The lower end of a strut's body has to be closed oil-tight and joined to its mounting eye. The datum is the eye's centre, with heights along the strut.

- Eye: a steel ring 50 mm outside and 30 mm wide, its axis across the strut.
- Body: a steel tube 55 mm outside, its end at 40 mm, bored to 49.5 mm for the first 5 mm.
- Inside, a valve with a 42 mm foot stands at 40 mm and must be centred. Its 13 mm hexagon head reaches down to 37.2 mm.
- The fork that holds the eye has ears of 25 mm radius, 42 mm apart, and swings about the eye.
- Load: 25 kN along the strut, and 35 bar inside.
- Stones, mud and salt outside.
- Quantity: 20,000 a year.

Both joints must be permanent and one must hold oil, so the cap is weldable S355, turned from bar and milled to the eye's 25 mm radius.

A 28 mm neck rises to 27 mm, 2 mm above the ears, before the cap flares to the tube's 55 mm. Above the saddle the neck carries 25,000 / 616 = 41 MPa. It is 1 mm narrower than the eye ring on each side, which leaves a ledge for the weld.

The tube stands on a shoulder at 40 mm, round a 49.4 mm spigot 4 mm high. A 2 mm bevel on the rim forms half of the weld's vee. The spigot is bored to 42.2 mm to centre the valve's foot, with a chamfer to lead it in. A pocket 20 mm across and 4 mm deep clears the hexagon by 1.2 mm. The cap is plated and painted with the welded body.

CAD program (CadQuery, mm):

```python
"""Base cap. Its origin is the centre of the eye."""

import cadquery as cq

EYE_D = 50
TUBE_D = 55
TUBE_Z = 40
TUBE_SEAT_D = 49.5
CAP_SEAT_L = 4
PLUG_D = TUBE_SEAT_D - 0.1  # the spigot that enters the tube
CAP_Z, CAP_NECK_D, CAP_NECK_Z, CAP_RIM = 20, 28, 27, 3.5  # the neck clears clevis ears of R25
WELD_BEVEL, CAP_POCKET_D, CAP_POCKET_H = 2, 20, 4  # the pocket takes the valve bolt's head
TRANSFER_D = 42
FOOT_D = TRANSFER_D
FOOT_SEAT_D = FOOT_D + 0.2

saddle = True

piece = (
    cq.Workplane("XZ")
    .moveTo(0, CAP_Z)
    .lineTo(CAP_NECK_D / 2, CAP_Z)
    .lineTo(CAP_NECK_D / 2, CAP_NECK_Z)
    .lineTo(TUBE_D / 2, TUBE_Z - CAP_RIM)
    .lineTo(TUBE_D / 2, TUBE_Z - WELD_BEVEL)
    .lineTo(TUBE_D / 2 - WELD_BEVEL, TUBE_Z)
    .lineTo(PLUG_D / 2, TUBE_Z)  # the tube stands on this shoulder
    .lineTo(PLUG_D / 2, TUBE_Z + CAP_SEAT_L)
    .lineTo(FOOT_SEAT_D / 2 + 1, TUBE_Z + CAP_SEAT_L)
    .lineTo(FOOT_SEAT_D / 2, TUBE_Z + CAP_SEAT_L - 1)
    .lineTo(FOOT_SEAT_D / 2, TUBE_Z)  # centres the base valve
    .lineTo(CAP_POCKET_D / 2, TUBE_Z)
    .lineTo(CAP_POCKET_D / 2, TUBE_Z - CAP_POCKET_H)
    .lineTo(0, TUBE_Z - CAP_POCKET_H)
    .close()
    .revolve(360, (0, 0, 0), (0, 1, 0))
)
if saddle:
    piece = piece.cut(cq.Workplane("XZ").circle(EYE_D / 2).extrude(TUBE_D / 2, both=True))

result = piece
```
